Users slacken this nut to turn the bent nozzle of an air blow gun, then tighten it to hold the aim and seal 10 bar. Measured forward from the gun's face, the brass outlet fitting has an M12 x 1 thread from 1.5 to 8 mm and ends at 9 mm in a 30° cone, 8 mm across, that holds a compression olive (8.4 mm across, 5 mm long, 6.4 mm ends) centred at 10.1 mm on the 6 mm tube; the nut must close the olive's other side, steady the tube and stay clear of the gun's face. It may be 24 mm across and 20 mm long, is worked by oily fingers and an ordinary spanner, and is needed 50,000 times a year.

Fingers do the quick turning and a spanner the last of it, so the outside has both. A 4 mm band, 19.5 mm across, carries a straight knurl of 60 grooves, and six flats 15 mm apart are milled into the cone in front of it.

Inside, an M12 × 1 thread 7.8 mm deep engages all 6.5 mm of the fitting's thread once the nut is tight. Room for the tap's lead follows, and then a 30° cone that starts 8 mm wide and matches the one on the fitting. The olive is wedged between the two, bites the tube and seals.

The last 4 mm of bore is 6.2 mm across and steadies the tube outside the olive. The nut stands 1.8 mm off the gun's face when both cones first touch the olive. The usual full turn that makes an olive bite moves the nut 1 mm, which leaves it 0.8 mm off the face. With 1 mm more at its back, the nut would land on the face 0.2 mm early and press there instead of on the olive.

Brass C360 turns cleanly and doesn't rust. The outside narrows to 8.6 mm at the nose, and the nut is 15 mm long.

The model, in FreeCAD:

```python
"""Nozzle nut.

z runs forward from the nut's back face, which is NUT_GAP ahead of the gun's face when the cones touch the olive.
The full turn that makes the olive bite takes 1 mm of that gap.
SPIGOT_FACE and OLIVE_AT are measured from the gun's face.
"""

import FreeCAD as App
import Part
from FreeCAD import Vector
from math import cos, radians, sin, tan

OUTLET_THREAD = 12
OUTLET_PITCH = 1
SPIGOT_FACE = 9
NUT_TAPPED = 7.8
NUT_D, NUT_LENGTH, NUT_BAND, NUT_NOSE, NUT_AF, NUT_GAP, NUT_BORE = 19.5, 15, 4, 8.6, 15, 1.8, 6.2
KNURL_TEETH, KNURL_DEPTH = 60, 0.25
OLIVE_END = 6.4
OLIVE_LENGTH = 5
OLIVE_ANGLE = 30
CONE_D = 8
CHAMFER = 0.5

Z = Vector(0, 0, 1)


def slope(degrees):
    return tan(radians(degrees))


def turned(outline):
    """A solid of revolution about z, from (diameter, z) corners."""
    points = [Vector(d / 2, 0, z) for d, z in outline]
    return Part.Face(Part.makePolygon(points + points[:1])).revolve(Vector(0, 0, 0), Z, 360)


def prism(sides, diameter, length):
    """A regular prism up from z = 0, its diameter over corners, with one corner on +x."""
    angles = [radians(360 * i / sides) for i in range(sides)]
    points = [Vector(diameter / 2 * cos(a), diameter / 2 * sin(a), 0) for a in angles]
    return Part.Face(Part.makePolygon(points + points[:1])).extrude(Z * length)


def cone_length(large, small):
    return (large - small) / 2 / slope(OLIVE_ANGLE)


OLIVE_AT = SPIGOT_FACE + OLIVE_LENGTH / 2 - cone_length(CONE_D, OLIVE_END)
NUT_FLOOR = 2 * OLIVE_AT - SPIGOT_FACE - NUT_GAP
NUT_OUTSIDE = [(NUT_D - 2 * CHAMFER, 0), (NUT_D, CHAMFER), (NUT_D, NUT_BAND - CHAMFER), (NUT_NOSE, NUT_LENGTH)]

core = OUTLET_THREAD - OUTLET_PITCH
nut = turned([(OUTLET_THREAD, 0), *NUT_OUTSIDE, (NUT_BORE, NUT_LENGTH), (NUT_BORE, NUT_FLOOR + cone_length(CONE_D, NUT_BORE)), (CONE_D, NUT_FLOOR),
              (core, NUT_FLOOR), (core, NUT_TAPPED), (OUTLET_THREAD, NUT_TAPPED)])

# spanner flats
hexagon = prism(6, NUT_AF / cos(radians(30)), NUT_LENGTH)
flats = Part.makeCylinder(NUT_D, NUT_LENGTH).cut(hexagon).translated(Z * NUT_BAND)

# straight knurl
groove = prism(4, 2 * KNURL_DEPTH, NUT_BAND).translated(Vector(NUT_D / 2, 0, 0))
knurl = Part.makeCompound([groove.rotated(Vector(0, 0, 0), Z, 360 * i / KNURL_TEETH) for i in range(KNURL_TEETH)])

result = nut.cut(flats).cut(knurl)
Part.show(result)
```
